- The load-bearing half of one roller row in a 100 mm omni wheel. A second row stands back to back with it, turned by 22.5 degrees.
- Datum: the plane between the rows, on the axle.
- Rollers: eight, 16 mm across and 22.4 mm long, on 3 x 30 mm steel pins. The pins lie tangentially, 42 mm from the axle and 7.5 mm from the datum plane.
- The other row's rollers reach 0.5 mm past the datum plane, midway between this row's.
- A cover closes the row from outside, on the pins' plane.
- Hub: 11.8 mm spigot, 48 mm flange, M4 screws on a 19 mm radius.
- Load: 110 N on one roller; 1.6 N m of torque.
- 2,400 a year.

Half-round pin seats, eight lugs and a dished centre in one piece call for moulding, and 2,400 a year pays for it. Glass-filled nylon holds the pins: each end sits 3.5 mm deep in a lug, so 55 N over 3 x 3.5 mm is 5.2 MPa, shared with the cover. The seats open at the pins' plane, where the mould can part.

The windows are 23 mm wide for 22.4 mm rollers. The lugs end at 48 mm radius, 2 mm short of the floor. The dish, 50 mm across, takes the hub's flange on a 3 mm web.

One mould should make both rows. A 4 mm peg and a 4.2 mm hole stand opposite each other, so each peg meets the other disc's peg hole at one turn only, half a roller apart. The pegs also enter the 4.5 mm screw holes, which lie on the same radius, but the two discs' screw holes are then 30 degrees out of line and the hub's screws can't all go in.

Tapping screws of 2.2 mm hold the cover. A 4 mm lug is short for them, so each has a 2.5 mm boss behind it. That stops 0.5 mm from the other row's roller.

The model, in build123d:

```python
"""Wheel disc. Inner half of a row of rollers. Two stand back to back, half a roller apart, with the peg of each in the other's peg hole."""

import math
from build123d import *

CLEAR = {2.2: 2.4, 3: 3.4, 4: 4.5, 5: 5.5}
WHEEL_R = 50
ROLLERS = 8  # in each row
ROLLER_STEP = 360 / ROLLERS
ROW_Z = 7.5
ROLLER_D = 16
ROLLER_OUT = WHEEL_R - ROLLER_D / 2
PIN_D, PIN_L = 3, 30
LUG_R, RING_T, DISH_R, WEB_T = 48, 4, 25, 3
WINDOW_IN, WINDOW_W = 33, 23
LUG_SCREW_R = 40
LUG_PILOT = 1.7
LUG_BOSS_D, LUG_BOSS_H = 5.6, 2.5  # behind each lug, for two diameters of thread
PEG_D, PEG_H, PEG_HOLE, PEG_TURN = 4, 2.5, 4.2, 90  # clocks the two rows
DRAFT, WHEEL_FILLET = 1, 1.2
SPIGOT_BORE = 12
HUB_BOLT_R, HUB_HOLES, HUB_BOLT_TURN = 19, 6, ROLLER_STEP / 4


def polar(angle, out, across=0):
    a = math.radians(angle)
    return out * math.cos(a) - across * math.sin(a), out * math.sin(a) + across * math.cos(a)


def lean(height):
    return height * math.tan(math.radians(DRAFT))


def lug_wheel(profile, way, rounded):
    """A revolved body with a window for each roller, widest at the rollers' plane; way: the side of that plane on which it lies."""
    with BuildPart() as body:
        with BuildSketch(Plane.XZ) as section:
            Polygon(*profile, align=None)
            fillet([v for v in section.vertices() if any(math.dist((v.X, v.Y), profile[k]) < 0.01 for k in rounded)], WHEEL_FILLET)
        revolve(axis=Axis.Z, mode=Mode.ADD)
        with BuildSketch(Plane.XY.offset(ROW_Z)):
            with PolarLocations(WINDOW_IN, ROLLERS, ROLLER_STEP / 2):
                RectangleRounded(WINDOW_W, WINDOW_W, 2, align=(Align.MIN, Align.CENTER))
        extrude(amount=way * (RING_T + 0.2), taper=-DRAFT, mode=Mode.SUBTRACT)
    return body.part


def pin_seats():
    with BuildPart() as seats:
        with Locations((0, 0, ROW_Z)):
            with PolarLocations(ROLLER_OUT, ROLLERS, ROLLER_STEP / 2):
                Cylinder(PIN_D / 2, PIN_L + 0.4, rotation=(90, 0, 0))
    return seats.part


def wheel_disc_blank():
    under, wall = ROW_Z - RING_T, DISH_R + WEB_T
    with BuildPart() as blank:
        add(lug_wheel([(0, 0), (wall - lean(under), 0), (wall, under), (LUG_R - lean(RING_T), under), (LUG_R, ROW_Z), (0, ROW_Z)], -1, (2,)))
        with BuildSketch(Plane.XY.offset(under)):
            with PolarLocations(LUG_SCREW_R, ROLLERS):
                Circle(LUG_BOSS_D / 2)
        extrude(amount=-LUG_BOSS_H, taper=DRAFT)
        with BuildSketch():
            with Locations(polar(HUB_BOLT_TURN + PEG_TURN, HUB_BOLT_R)):
                Circle(PEG_D / 2)
        extrude(amount=-PEG_H, taper=DRAFT)
        chamfer(blank.edges().group_by(Axis.Z)[0], 0.5)
    return blank.part


with BuildPart() as disc:
    add(wheel_disc_blank())
    with BuildSketch(Plane.XZ) as dish:
        Polygon((0, 0), (SPIGOT_BORE / 2, 0), (SPIGOT_BORE / 2, WEB_T - 0.4), (SPIGOT_BORE / 2 + 0.4, WEB_T), (DISH_R - lean(ROW_Z - WEB_T), WEB_T), (DISH_R, ROW_Z), (0, ROW_Z), align=None)
        fillet(dish.vertices().sort_by(Axis.X)[-2], 0.8)
    revolve(axis=Axis.Z, mode=Mode.SUBTRACT)
    add(pin_seats(), mode=Mode.SUBTRACT)
    with PolarLocations(HUB_BOLT_R, HUB_HOLES, HUB_BOLT_TURN):
        Hole(CLEAR[4] / 2)
    with Locations(polar(HUB_BOLT_TURN - PEG_TURN, HUB_BOLT_R)):
        Hole(PEG_HOLE / 2)
    with PolarLocations(LUG_SCREW_R, ROLLERS):
        Hole(LUG_PILOT / 2)

result = disc.part
```
